- Breaks the live conductor of a 750 W power supply if it fails short.
- Mains 100 to 240 V; 9 A continuous at the lowest voltage, with a short surge at switch-on.
- A short circuit may draw 1,000 A.
- Board: two holes, 1.1 across and 7.5 apart; datum is the board's top. The area left round them is 14 x 8 mm, with filter parts on all sides. An insulating film lies 27.4 above. Under it the status lamp's two leads, low-voltage and with reinforced insulation, pass over one of the holes; their undersides are 25.75 above the board.
- Wave soldered; never replaced by the user.
- Air at up to 50 °C.
- One in each supply, 500,000 a year.

A standard 5 x 20 ceramic cartridge breaks 1,500 A at 250 V, which covers the fault. At 12.5 A, slow-acting, it runs at 72% of its rating and lets the surge pass. Since nobody replaces it, it has wire ends and needs no holder.

Lying down, a 20 mm body would not fit the 14 mm area, so it stands. The lower wire goes straight into one hole. The upper one bends over at 24 mm and comes down beside the body into the other, 7.5 away. The whole part is 24.4 high, 3 mm under the film, and takes about 11 x 6 mm of board. The lamp's leads pass only 1.4 mm from the bend of the upper wire, which is bare and at mains voltage; their reinforced insulation, not this gap, keeps the mains from them.

The returning wire is at the other end's potential once the fuse has blown. A sleeve 5.6 across covers the body, and 4.3 mm of air separates it from the wire.

The model, in CadQuery:

```python
"""Fuse. A 5 x 20 cartridge with wire ends; it stands upright in a sleeve, its upper wire bent down beside it."""

import cadquery as cq

LEAD_L = 3
FUSE_LEADS = [(7.5, 0, 0.8), (0, 0, 0.8)]

pitch, _, wire = FUSE_LEADS[0]
half = wire / 2
inner = 1
outer = inner + wire

body = cq.Workplane("XY", origin=(0, 0, 0.5)).circle(5.6 / 2).extrude(21.5)

bent_wire = (
    cq.Workplane("XZ")
    .moveTo(-half, 21)
    .lineTo(-half, 24 + half - outer)
    .tangentArcPoint((outer, outer))
    .lineTo(pitch + half - outer, 24 + half)
    .tangentArcPoint((outer, -outer))
    .lineTo(pitch + half, 0.5)
    .lineTo(pitch - half, 0.5)
    .lineTo(pitch - half, 24 - half - inner)
    .tangentArcPoint((-inner, inner))
    .lineTo(half + inner, 24 - half)
    .tangentArcPoint((-inner, -inner))
    .lineTo(half, 21)
    .close()
    .extrude(half, both=True)
)

leads = (
    cq.Workplane("XY", origin=(0, 0, -LEAD_L))
    .pushPoints([(x, y) for x, y, _ in FUSE_LEADS])
    .circle(half)
    .extrude(LEAD_L + 1)
)

result = body.union(bent_wire).union(leads)
```
